Twelve of these coils drive a servo motor, 120,000 a year, with four in series to each phase. Each is wound on an insulated tooth 75.8 mm long, 4.1 mm wide with half-round ends, between cheeks at 14.85 and 20.6 mm from the motor's axis. The neighbouring coil begins beyond a plane through the axis at 15 degrees to the tooth's centre. Peak torque needs 484 ampere-turns at the crest, from a drive limited to 12.7 A crest. At 8,000 rpm each turn on a tooth asks for about 9.8 V of the drive's 480 V. Stall needs 141 ampere-turns at the crest. Both ends finish at 1 mm pins at the rear, at 22 mm radius, 7.5 degrees either side of centre, above a 4.6 mm cheek.

The drive brackets the turns. Current needs more than 484/12.7 = 38, and voltage allows fewer than 480/9.8 = 49. I take 44, which leaves reserve on both sides.

The slot then sets the wire. Copper wire of 0.40 mm, which is 0.45 mm over its enamel, fits at a pitch of 0.46 mm as five layers of 11, 10, 9, 9 and 5 turns. The upper layers are shorter because the slot narrows toward the axis. The bundle stays just under 0.3 mm from the 15 degree plane at its closest, so neighbouring coils don't touch.

A mean turn is about 171 mm long, so a coil has 7.5 m of wire and, with 0.126 mm² of copper, 1.03 Ω. At stall it carries up to 141/44 = 3.2 A, and the twelve coils lose on average 1.03 × 3.2²/2 = 5.3 W each, cold. It is wound directly on the tooth, and varnish bonds the turns. Both leads rise over the cheek in a 1.05 mm bend and lie against their pins for soldering.

CAD program (CadQuery, mm):

```python
"""Stator coil. Two bundles in the slots, bonded by their varnish, with the end turns and both leads."""

from math import asin, atan2, cos, degrees, radians, sin
import cadquery as cq

SHEETS, SHEET_T = 208, 0.35  # each sheet with its insulating coat
PACK_L = SHEETS * SHEET_T
LINER_LAP = 1.5  # at each end the liners stand out of the pack and lap the insulator's foot
COIL_L = PACK_L + 2 * LINER_LAP
TOOTH_W = 3.4
LINER_T = 0.35
WIRE_D, VARNISH, WIRE_PITCH, LEAD_BEND_R, CHEEKS_X = 0.45, 0.02, 0.46, 1.05, (14.85, 20.6)
LAYERS = ((0, 11), (11, 1), (1, 10), (10, 1), (1, 6))  # each layer's first and last row, counted from the yoke: 44 turns
COIL_INSIDE = TOOTH_W / 2 + LINER_T
CHEEK_H = 4.6
PIN_R = 22
PIN_ANGLE = 7.5
PIN_D = 1


def polar(r, angle):
    return r * cos(radians(angle)), r * sin(radians(angle))


def wire_place(row, layer, side):
    return cq.Vector(CHEEKS_X[1] - 0.05 - (row + 0.5) * WIRE_PITCH, side * (COIL_INSIDE + (layer + 0.5) * WIRE_PITCH), 0)


def coil_runs():
    """Where each turn runs down one side of the tooth, and up the other."""
    return [(wire_place(row, layer, -1), wire_place(row + step, layer, 1))
            for layer, (first, last) in enumerate(LAYERS) for step in [1 if last > first else -1] for row in range(first, last, step)]


def coil_lead(foot, side):
    """A coil end rises over the cheek and lies against its terminal pin: the bend's start, the bend's end, the tip."""
    to_pin = cq.Vector(*polar(PIN_R, side * PIN_ANGLE)) - foot
    angle = atan2(to_pin.y, to_pin.x) - side * asin((PIN_D + WIRE_D) / 2 / to_pin.Length)
    way = cq.Vector(*polar(1, degrees(angle)))
    knee = foot + cq.Vector(0, 0, COIL_L + CHEEK_H + LEAD_BEND_R)
    return knee - cq.Vector(0, 0, LEAD_BEND_R), knee + way * LEAD_BEND_R, knee + way * (to_pin.Length + WIRE_D)


def coil_path():
    """The wire's centre line: down one side of the tooth, round the front insulator, back up the other side and round the rear one."""
    runs = coil_runs()
    start, end, rear = coil_lead(runs[0][0], -1), coil_lead(runs[-1][1], 1), cq.Vector(0, 0, COIL_L)
    edges = [cq.Edge.makeLine(start[2], start[1]), cq.Edge.makeTangentArc(start[1], start[1] - start[2], start[0])]
    for k, (down, up) in enumerate(runs):
        top, onward = (up + rear, runs[k + 1][0] + rear) if k + 1 < len(runs) else end[:2]
        edges += [cq.Edge.makeLine(edges[-1].endPoint(), down), cq.Edge.makeTangentArc(down, cq.Vector(0, 0, -1), up),
                  cq.Edge.makeLine(up, top), cq.Edge.makeTangentArc(top, cq.Vector(0, 0, 1), onward)]
    return edges + [cq.Edge.makeLine(end[1], end[2])]


def sweep_wire(end):
    profile = cq.Workplane(cq.Plane(end[0].startPoint(), normal=end[0].tangentAt(0))).circle(WIRE_D / 2)
    return profile.sweep(cq.Wire.assembleEdges(end), transition="transformed").val()


edges = coil_path()
ends = [edges[:3], edges[-3:], *[[turn] for turn in edges[3:-3:2]]]
wires = (
    cq.Sketch()
    .push([place for run in coil_runs() for place in run])
    .circle(WIRE_D / 2 + VARNISH)
    .clean()
)
coil = (
    cq.Workplane("XY")
    .add([bundle.outerWire() for bundle in wires])
    .toPending()
    .extrude(COIL_L)
    .union(cq.Workplane("XY").newObject([sweep_wire(end) for end in ends]))
)

result = coil
```
